Ten equal ballast weights, 1,000 a year, hang side by side on the nose of a vineyard tractor, and one person puts them on and takes them off by hand. They hang on the top edge of an upright steel plate, 20 mm thick and 545 mm above the ground, in a gap 581 mm wide; from the plate's front face and top edge, an M20 rod clamps all ten together 90 mm ahead and 145 mm down, and a 12 mm rod keeps them from jumping off, its centre 10 mm behind the face and 61 mm up. A deck lies over them, its underside 83 mm above the plate's top edge and its front 60 mm ahead of the face, and two frame rails leave the hooks 40 mm behind the plate. Each should weigh at least 24 kg, reach no more than 250 mm forward and stay 180 mm clear of the ground, in mud and spray.

Ballast wants cheap, dense metal and no machining, so this is grey iron, sand cast flat and used as cast.

Ten in 581 mm would allow 58 mm each, but that leaves only 1 mm free in all, and each casting can come out 1 mm too thick, so the last might not go in. At 56 mm, ten such castings take up 10 × 57 = 570 mm. A profile of about 65,000 mm² then gives 65,000 × 56 × 7.2 / 10⁶ = 26 kg. The body reaches 200 mm ahead of the plate and ends 235 mm above the ground.

At the back a hook 29.5 mm thick drops 25 mm behind the plate, with a 23 mm slot for it. The weight lifts off once it is raised past that. The keeper rod above its top blocks this movement in service.

Two sizes here leave room for a raw casting. The slot can come out 1 mm narrow: one of 20.5 mm then wouldn't go over the 20 mm plate, while one of 23 mm still has 2 mm to spare. The keeper rod's underside is 61 − 6 = 55 mm above the plate's edge. A top at that height would touch it, and a tall casting would keep the rod out, so the top is at 52 mm, 3 mm under the rod. This also leaves 83 − 52 − 25 = 6 mm under the deck when a weight is lifted off.

A 100 × 44 mm slot and a finger recess on each side near the top give both hands a hold. The parting runs through the middle with 3 degrees of draft each way, and the side faces stay flat, so the clamped weights bear on each other. The rod's hole is cast at 27 mm and narrows to 23 inside.

The part in build123d (millimetres):

```python
"""Front weight, drawn at its height and reach on the tractor, but on the centre line, where the fifth and sixth of the row meet.

The origin lies on the ground under the rear axle, -Y is forward and Z is up: the plate's front face is at y = -2900, its top edge at z = 545.
"""

import functools
import math
from build123d import *

DRAFT = 1.1
FRAME_T = 20
WEIGHT_T = 56  # ten raw castings go into 581
WEIGHT_BOTTOM, WEIGHT_TOP, WEIGHT_FRONT = 235, 597, -3100  # the top stays 3 under the keeper rod
HANGER_Y, HANGER_TOP = -2900, 545
WEIGHT_ROD = (-2990, 400)
CUT = Mode.SUBTRACT
SIDES = (-1, 1)


def spot(axis, level, u=0, v=0):
    return Vector({"X": (level, u, v), "Y": (u, level, v), "Z": (u, v, level)}[axis])


def plane(axis, level):
    return {"X": Plane.YZ.offset(level), "Y": Plane.XZ.offset(-level), "Z": Plane.XY.offset(level)}[axis]


def rounded_run(points, closed=True):
    """Lines through (u, v) or (u, v, corner radius)."""
    corners, edges = [], []
    for k, p in enumerate(points):
        here = Vector(p[:2])
        if len(p) < 3 or not p[2]:
            corners.append((here, None, here))
            continue
        a, b = ((Vector(q[:2]) - here).normalized() for q in (points[k - 1], points[(k + 1) % len(points)]))
        half = math.radians(a.get_angle(b)) / 2
        leg = p[2] / math.tan(half)
        corners.append((here + a * leg, here + (a + b).normalized() * (p[2] / math.sin(half) - p[2]), here + b * leg))
    for k, (start, middle, end) in enumerate(corners):
        if middle is not None:
            edges.append(Edge.make_three_point_arc(start, middle, end))
        onward = corners[(k + 1) % len(corners)][0]
        if (closed or k + 1 < len(corners)) and (onward - end).length > 1e-6:
            edges.append(Edge.make_line(end, onward))
    return Wire(edges)


def outline(points):
    face = Face(rounded_run(points))
    return face if face.normal_at().Z > 0 else Face(rounded_run(points[::-1]))


def oblong(u0, u1, v0, v1, r=0.0):
    return outline([(u0, v0, r), (u1, v0, r), (u1, v1, r), (u0, v1, r)])


def disc(d, centre=(0, 0)):
    return Face(Wire.make_circle(d / 2, Plane((*centre, 0))))


def pad(sketch, axis, start, end, mode=Mode.ADD, draft=0.0):
    """Extrudes one sketch or several between two levels."""
    faces = [plane(axis, start) * face for face in (sketch if isinstance(sketch, list) else [sketch])]
    way = spot(axis, end - start).normalized()
    extrude([f if f.normal_at().dot(way) > 0 else -f for f in faces], abs(end - start), dir=way, taper=draft, mode=mode)


def drafted(sketch, axis, half, middle=0.0, draft=DRAFT):
    """Extrudes a sketch to both sides of a mould's parting."""
    for side in SIDES:
        pad(sketch, axis, middle, middle + side * half, draft=draft)


@functools.cache
def make_weight():
    back = HANGER_Y + FRAME_T + 3  # the slot is used as cast
    with BuildPart() as weight:
        drafted(outline([(WEIGHT_FRONT, WEIGHT_BOTTOM, 50), (HANGER_Y, WEIGHT_BOTTOM, 15), (HANGER_Y, HANGER_TOP), (back, HANGER_TOP), (back, HANGER_TOP - 25, 6), (back + 29.5, HANGER_TOP - 25, 10), (back + 29.5, WEIGHT_TOP, 20),
                         (WEIGHT_FRONT + 100, WEIGHT_TOP, 10), (WEIGHT_FRONT + 85, 565, 10), (WEIGHT_FRONT, 520, 25)]), "X", WEIGHT_T / 2, draft=3)
        for side in SIDES:
            for opening in (oblong(-3035, -2935, 478, 522, 20), disc(27, WEIGHT_ROD)):
                pad(opening, "X", side * WEIGHT_T / 2, 0, CUT, draft=4)
            pad(oblong(WEIGHT_FRONT + 60, HANGER_Y - 40, 565, 589, 6), "X", side * WEIGHT_T / 2, side * 16, CUT, draft=4)  # finger grip
    return weight.part


result = make_weight()
```
